- The front half of a robot's body shell hangs on the frame by this part, which also keeps the shell's shape there. A fitter hooks it on blind, from the front.
- Datum: the body's vertical axis, at the height of the frame's locating pins.
- Frame: a flat upright flange, 126 mm ahead of the axis. Two pins stand forward from it, 60 mm to each side; each is 8 mm across and 10 mm long, with a 3 mm tapered tip.
- Shell: ABS, 3 mm thick, about 186 mm inside radius at the pins, narrowing upward by about 0.17 mm per mm.
- Screws at the neck, far above, keep the half from coming forward.
- Load: about 15 N of shell weight plus a 30 N hand push, possibly all on one pin.
- 300 a year; no marks on the outside.

The gap between flat flange and round shell is a segment of a circle, so the rib is that segment. It is routed from 12 mm ABS plate, which bonds to the shell without a mark outside.

The flat side lies against the flange. The round side is cut as a cone, about 187 mm radius below and 185 mm above, so the bond is even over the full thickness. The rib is 208 mm wide, which holds the shell's curve well beyond both pins, and about 60 mm deep in the middle.

Two blind holes of 8.2 mm take the pins with 0.2 mm of play. They are 12 mm deep for 10 mm pins, so the flat side seats first. A 0.5 mm chamfer at each mouth and the pins' tapers help the fitter find them.

If one pin takes all 45 N over the 6.5 mm of its full diameter that lie beyond the chamfer, the plastic bears 0.87 MPa.

CAD program (FreeCAD, mm):

```python
"""Lower front rib. The origin is the brief's datum, but the rib is drawn turned half round: the robot's front is +y here, and FRONT points back to the axis."""

import math
import FreeCAD as App
import Part
from FreeCAD import Vector

SIDES = (1, -1)  # +x, then -x
FRONT = Vector(0, -1, 0)
LEAD_IN = 0.5
TRAY_END = 126
RIB_T = 12
RIB_BORE = 8.2


def drill(part, places, d, depth, point=False):
    """Holes in the open part, down from each place; blind ones may end in the drill's point."""
    for p in places:
        part = part.cut(Part.makeCylinder(d / 2, depth, p, -FRONT))
        if point:
            tip = d / 2 / math.tan(math.radians(59))
            part = part.cut(Part.makeCone(d / 2, 0, tip, p - FRONT * depth, -FRONT))
    return part


def sink(part, places, d, mouth):
    """A 90 degree countersink or lead-in at each place."""
    for p in places:
        part = part.cut(Part.makeCone(mouth / 2, d / 2, (mouth - d) / 2, p, -FRONT))
    return part


chord, half, screw = TRAY_END, 104, 60  # chord, half width, screw or pin
low, high = 187.0, 184.8  # the rib's radius at its lower and its upper face

segment = Part.makeCone(low, high, RIB_T, Vector(0, 0, -RIB_T / 2))
segment = segment.common(Part.makeBox(2 * half, low, RIB_T, Vector(-half, chord, -RIB_T / 2)))
mouths = [Vector(side * screw, chord, 0) for side in SIDES]
segment = drill(segment, mouths, RIB_BORE, 12, point=True)
segment = sink(segment, mouths, RIB_BORE, RIB_BORE + 2 * LEAD_IN)

result = segment.removeSplitter()
Part.show(result)
```
